Under each rear motor of a quadcopter, an open cup holds a position light. This part closes the cup and lets the light out downward and sideways.

Datum: the motor's axis and the plane of the cup's rim, up into the cup positive.
- Cup: 23.3 mm outside and 21 mm inside at the rim.
- Two bosses in the cup, 4 mm wide, at y ±8.4, end at +1. Each has a pilot hole for a 1.7 mm tapping screw with a 3.2 mm head, 1.4 mm high.
- Light board: 14 mm along x, 6 mm along y, 0.8 mm thick, LEDs facing down, with its lower face at +1.4. This part carries it.
- The ground is 9.5 mm below the rim when the aircraft stands, and nothing may catch on grass.
- Outdoors in dry weather; 60 °C in storage; knocks on landing.
- 100,000 a year.

The light has to leave through a part that also takes knocks, so I choose polycarbonate, moulded in white, over brittle acrylic. It is a shallow dish 2.7 mm deep, which leaves 6.8 mm to the ground. The floor is 1.4 mm thick and the outer edge has a 1.6 mm radius, so grass slides off.

A spigot 1 mm high enters the cup with 0.15 mm of play and centres the lens. It is notched where the cup's two bosses come down. Under those bosses stand two of the lens's own, 4.1 mm in diameter, which meet them at +1, so the screws clamp boss on boss and don't bend the dish. The lens's bosses stand only 0.08 mm from the cup's wall, so along y they centre the lens before the spigot does. Wells 1.5 mm deep sink the 1.4 mm heads below the surface.

Two small blocks, 5.6 to 6.8 mm from the axis, rise to +1.4 and carry the ends of the light board, which is glued to them. The middle stays open under the LEDs.

The part in CadQuery (millimetres):

```python
"""Rear lens. Up is positive, as in the brief, but the cup's rim lies at z = -4."""

import cadquery as cq

SIDES = (1, -1)
THIN = 1.2
DRAFT = 1.0
CUP_R, CUP = 11.7, {"front": (-3, 12), "rear": (-4, 5.5)}  # outer radius; heights of the cup's lower end, which the lens closes, and of its upper end
CUP_BOSS_Y = 8.4
LENS_BOSS_Z = -3
LENS_SEAT, LENS_SCREW_Z = -2.6, CUP["rear"][0] - 1.2

foot = CUP["rear"][0]
rim, skirt = CUP_R - 0.15, CUP_R - THIN - 0.15
bosses = [(0, side * CUP_BOSS_Y) for side in SIDES]

lens = (
    cq.Workplane("XZ")
    .polyline([
        (0, foot - 2.7), (rim - 0.2, foot - 2.7), (rim, foot), (skirt, foot),
        (skirt, LENS_BOSS_Z), (skirt - 1.1, LENS_BOSS_Z), (skirt - 1.2, foot - 1.3), (0, foot - 1.3),
    ])
    .close()
    .revolve(360, (0, 0), (0, 1))
)
# inner corner of the floor
lens = lens.edges(
    cq.selectors.BoxSelector((-skirt, -skirt, foot - 1.4), (skirt, skirt, foot - 1.2), boundingbox=True)
).fillet(0.8)
# outer corner of the floor
lens = lens.faces("<Z").edges().fillet(1.6)

notches = (
    cq.Workplane("XY", origin=(0, 0, foot + 0.2))
    .pushPoints([(0, side * 10) for side in SIDES])
    .rect(4.4, 4)
    .extrude(-(foot + 0.2))
)
screw_bosses = (
    cq.Workplane("XY", origin=(0, 0, foot - 1.6))
    .pushPoints(bosses)
    .circle(4.1 / 2)
    .extrude(LENS_BOSS_Z - (foot - 1.6), taper=DRAFT)
)
# seats of the light board
seats = (
    cq.Workplane("XY", origin=(0, 0, foot - 1.6))
    .pushPoints([(side * 6.2, 0) for side in SIDES])
    .rect(1.2, 5)
    .extrude(LENS_SEAT - (foot - 1.6), taper=DRAFT)
)
lens = lens.cut(notches).union(screw_bosses).union(seats)

head_holes = (
    cq.Workplane("XY", origin=(0, 0, foot - 3))
    .pushPoints(bosses)
    .circle(3.4 / 2)
    .extrude(LENS_SCREW_Z - (foot - 3), taper=DRAFT)
)
screw_holes = (
    cq.Workplane("XY", origin=(0, 0, foot - 3))
    .pushPoints(bosses)
    .circle(1.9 / 2)
    .extrude(3 - foot)
)
result = lens.cut(head_holes).cut(screw_holes)
```
